- Closes the open back of a slim plastic mast cover that rides up and down behind a robot. Three antennas stand off through it.
- Heights are above the floor, mast lowered. All items are on the centreline.
- Cover, inside: 96 mm wide, from 428 to 1,779 mm high. At the top its sides curve in by 24 degrees on a 167 mm radius, then 15 mm corners; 7 mm corners at the foot.
- Behind the lid: an aluminium tube 50.8 mm wide, with M3 threads at 463, 760, 980, 1,290, 1,510 and 1,735.
- Antenna brackets: feet 48 mm wide and 38 high, centred at 543, 1,078 and 1,613, on the tube.
- Cable bushes, 15.5 mm heads, on the tube at 592, 1,127 and 1,662.
- M5 screws go in at 448, 478 and 508, through 14 mm holes in the tube's wall behind the lid; snap plugs for 12 mm holes then close the lid there.
- Warehouses from cold to hot. 150 a year.

Heat decides the fixing. Over the 640 mm from the middle to the last screw, ABS grows about 0.9 mm more than aluminium in 20 degrees. So the six M3 screws sit in upright slots, 6.4 x 3.4 mm, which let the lid slide 1.7 mm each way.

The lid is flat 3 mm ABS, routed with a 3 mm cutter and painted. That suits a 1.35 m long part with a curved outline, and it needs no mould. A laser would melt the edges of ABS and give off hydrogen cyanide. The outline is set 0.8 mm inside the cover's inner edge all round.

The antenna brackets pass through 51 x 46 mm windows. These are set 2 mm above the middle of each foot, because the bracket bends outward at its upper end and needs the room there. More than 20 mm of lid remains on each side.

Holes of 19 mm clear the heads of the cable bushes. Three 12 mm holes give a driver access to the M5 screws and then take the snap plugs.

The model, in CadQuery:

```python
"""Mast lid, lying flat: y is the height above the floor, and the outer face is on z = 0."""

import math
import cadquery as cq

WALL = 3
CLEAR = {3: 3.4, 4: 4.5, 5: 5.5, 6: 6.6}
PLUG_HOLE = 12  # for snap-in plugs
MAST_X = 51
MAST_TOP = 1782
MAST_TAPER_R, MAST_TAPER, MAST_CORNER_R = 170, 24, 18
MAST_BOTTOM, MAST_FOOT_R = 425, 10
ANTENNA_Z = [1717 - 535 * k for k in range(3)]
COAX_DROP = 55
LID_HOLE = 19
BRACKET_W = 48
BRACKET_FOOT = 38
BRACKET_DROP = 85
LID_SCREWS = [(0, z) for z in (463, 760, 980, 1290, 1510, 1735)]
NECK_SCREW_Z = (448, 478, 508)


def sin(angle):
    return math.sin(math.radians(angle))


def cos(angle):
    return math.cos(math.radians(angle))


NECK_SCREWS = [(0, z) for z in NECK_SCREW_Z]
COAX_Z = [z - COAX_DROP for z in ANTENNA_Z]


def mast_outline(inset):
    x, bottom, top = MAST_X - inset, MAST_BOTTOM + inset, MAST_TOP - inset
    taper_r = MAST_TAPER_R - inset
    # centres of the taper and corner arcs
    corner_y = MAST_TOP - MAST_CORNER_R
    taper_x = MAST_X - MAST_TAPER_R
    taper_y = corner_y - (MAST_TAPER_R - MAST_CORNER_R) * sin(MAST_TAPER)
    corner_x = taper_x + (MAST_TAPER_R - MAST_CORNER_R) * cos(MAST_TAPER)
    return (
        cq.Workplane("XY")
        .moveTo(0, bottom)
        .lineTo(MAST_X - MAST_FOOT_R, bottom)
        .tangentArcPoint((x, MAST_BOTTOM + MAST_FOOT_R), relative=False)
        .lineTo(x, taper_y)
        .tangentArcPoint((taper_x + taper_r * cos(MAST_TAPER), taper_y + taper_r * sin(MAST_TAPER)), relative=False)
        .tangentArcPoint((corner_x, top), relative=False)
        .lineTo(0, top)
        .mirrorY()
    )


bracket_windows = (
    cq.Workplane("XY")
    .pushPoints([(0, z - BRACKET_DROP - BRACKET_FOOT / 2 + 2) for z in ANTENNA_Z])
    .rect(BRACKET_W + 3, BRACKET_FOOT + 8)
    .extrude(WALL)
    .edges("|Z")
    .fillet(1.5)
)

result = (
    mast_outline(WALL + 0.8)
    .extrude(WALL)
    .cut(bracket_windows)
    .pushPoints([(0, z) for z in COAX_Z])
    .circle(LID_HOLE / 2)
    .cutBlind(WALL)
    .pushPoints(NECK_SCREWS)
    .circle(PLUG_HOLE / 2)
    .cutBlind(WALL)
    .pushPoints(LID_SCREWS)
    .slot2D(CLEAR[3] + 3, CLEAR[3], 90)  # the plastic grows more than the aluminium tube
    .cutBlind(WALL)
)
```
